In a breaker's closing toggle, a short link ties the drive lever to the latched trip lever and holds the toggle in line until the latch lets go. It turns on two shoulder screws, 10 mm in diameter and 6.5 mm long under 16 mm heads, one in each lever, with 57.9 mm between their axes; the levers' facing sides are 6.2 mm apart, and the link moves in that gap. A yearly run of 1000 is planned, for indoor use, and with the contacts closed the link is pressed endwise by the 95 N on the latch × 143.5/40.2 of leverage = 339 N.

The distance between the holes matters most here, since it sets how far the closed toggle stands from its straight line. The outline is therefore laser cut from flat S235, and both holes are then reamed to 10.1 mm, so that little play is added at either screw.

The sheet is 6 mm thick. It runs between the levers with 0.1 mm on each side and leaves 0.5 mm under the screw heads, so tightening the screws can't clamp it.

The ends are round and the link is 22 mm wide throughout. That supports the 16 mm heads with 3 mm to spare all round and leaves about 6 mm of steel beside each hole.

Strength doesn't decide the size: each screw presses on the inner side of its hole, where 339 N on 10 × 6 = 60 mm² is 5.7 MPa, and a link this short and thick won't buckle. Plain mild steel with zinc plating is therefore enough.

The model, in build123d:

```python
"""Latch link."""

from math import atan2, cos, degrees, dist, radians, sin
from build123d import *

LOAD_Z = 130
ARM_PIVOT = (396, LOAD_Z)
CROSSBAR_Y = -54
DRIVE_LUG = (CROSSBAR_Y - 13, 95)
CAM_SHAFT = (200, 165)
LINK_T = 6
KNEE_D = 26
PIVOT_D = 10
TRIP_PIN, DRIVE_EAR = (244, 278), (0, 21)  # the latch link's two ends: on the trip lever, and from the roller
CAM_HIGH, KNEE_AT = 54, 32  # closed, the roller stands on the cam's dwell at this angle, 7 over the toggle's straight line
PIVOT_HOLE = PIVOT_D + 0.1


def polar(centre, radius, angle):
    return centre[0] + radius * cos(radians(angle)), centre[1] + radius * sin(radians(angle))


def bearing(a, b):
    return degrees(atan2(b[1] - a[1], b[0] - a[0]))


def swung(pivot, point, angle):
    """Where a lever's own point lies when the lever stands at this angle."""
    return polar(pivot, dist((0, 0), point), bearing((0, 0), point) + angle)


KNEE_CLOSED = polar(CAM_SHAFT, CAM_HIGH + KNEE_D / 2, KNEE_AT)
LUG_CLOSED = swung(ARM_PIVOT, DRIVE_LUG, 0)
EAR_CLOSED = swung(KNEE_CLOSED, DRIVE_EAR, bearing(KNEE_CLOSED, LUG_CLOSED))
LATCH_LINK = dist(TRIP_PIN, EAR_CLOSED)
CUT = Mode.SUBTRACT


def side(x=0):
    """Sketch in (y, z); extrudes to the right."""
    return Plane.YZ.offset(x)


def discs(d, points, mode=Mode.ADD):
    with Locations(*points):
        Circle(d / 2, mode=mode)


def holes(d, points):
    discs(d, points, CUT)


with BuildPart() as part:
    with BuildSketch(side(-LINK_T / 2)):
        with Locations((LATCH_LINK / 2, 0)):
            SlotCenterToCenter(LATCH_LINK, 22)
        holes(PIVOT_HOLE, [(0, 0), (LATCH_LINK, 0)])
    extrude(amount=LINK_T)

result = part.part
```
